The foot of a lid's gas spring must be held inside a machine whose rear wall is only 1.2 mm sheet. Heights are above the bench and depths are forward from the wall's inside face. An 8 mm pin holds the spring's foot at height 151, depth 26.8, in the middle of the width, and pushes down with up to 500 N, leaning 7 degrees toward the wall. The spring's 22 mm tube comes down to height 178 and needs free space around it. Two M5 screws enter through the wall from outside at heights 250 and 288, and nobody can reach a loose nut there. The wall is stiffened by folded ledges at heights 87 and 303; the part must fit between them. It is damp inside at times. Quantity: 2,000 a year.

Pinned straight to the wall, the spring would bend thin sheet halfway up. I carry its load on an upright channel that hangs from the two upper screws and leans on the wall near the stiff lower edge. About the screws, the 500 N gives some 20 N·m, so the lower end presses on the wall with about 110 N.

The channel is 2 mm 304 stainless, laser cut and folded, 40 mm wide and 38 deep, from height 89 to 298. Its sides stand 36 mm apart, which leaves 7 mm on each side of the spring's tube.

The pin passes through an 8.3 mm hole in each side. Bearing pressure is 500 / (2 x 8 x 2) = 16 MPa, so the sheet needs no bosses. The two 6.4 mm holes in the back take pressed-in M5 nuts, and the screws can be driven from outside.

CAD program (CadQuery, mm):

```python
"""Strut post. Holds the gas spring's foot. Origin: the inside of the rear wall, on the bench."""

import cadquery as cq

DEPTH = 540
SKIN = 1.2
CLINCH = {3: (4.2, 6.3, 1.5), 5: (6.4, 8.7, 2)}  # shank, body, height
PLATE_ROWS = (250, 288)
ANCHOR_Y, ANCHOR_Z, ANCHOR_HOLE = 512, 151, 8.3  # the spring's foot is pinned in the post, so it carries and damps the lid at every angle
POST, POST_T, POST_Z = (40, 38), 2, (89, 298)

height = POST_Z[1] - POST_Z[0]
inside = (
    cq.Workplane("XY", origin=(0, -POST[1], POST_Z[0]))
    .box(POST[0] - 2 * POST_T, POST[1] - POST_T, height, centered=(True, False, False))
    .edges("|Z and >Y")
    .fillet(POST_T)
)
post = (
    cq.Workplane("XY", origin=(0, -POST[1], POST_Z[0]))
    .box(POST[0], POST[1], height, centered=(True, False, False))
    .edges("|Z and >Y")
    .fillet(2 * POST_T)
    .cut(inside)
)

plate_holes = (
    cq.Workplane("XZ")
    .pushPoints([(0, z) for z in PLATE_ROWS])
    .circle(CLINCH[5][0] / 2)
    .extrude(POST_T)
)
anchor_hole = (
    cq.Workplane("YZ")
    .center(ANCHOR_Y - DEPTH + SKIN, ANCHOR_Z)
    .circle(ANCHOR_HOLE / 2)
    .extrude(POST[0], both=True)
)

result = post.cut(plate_holes).cut(anchor_hole)
```
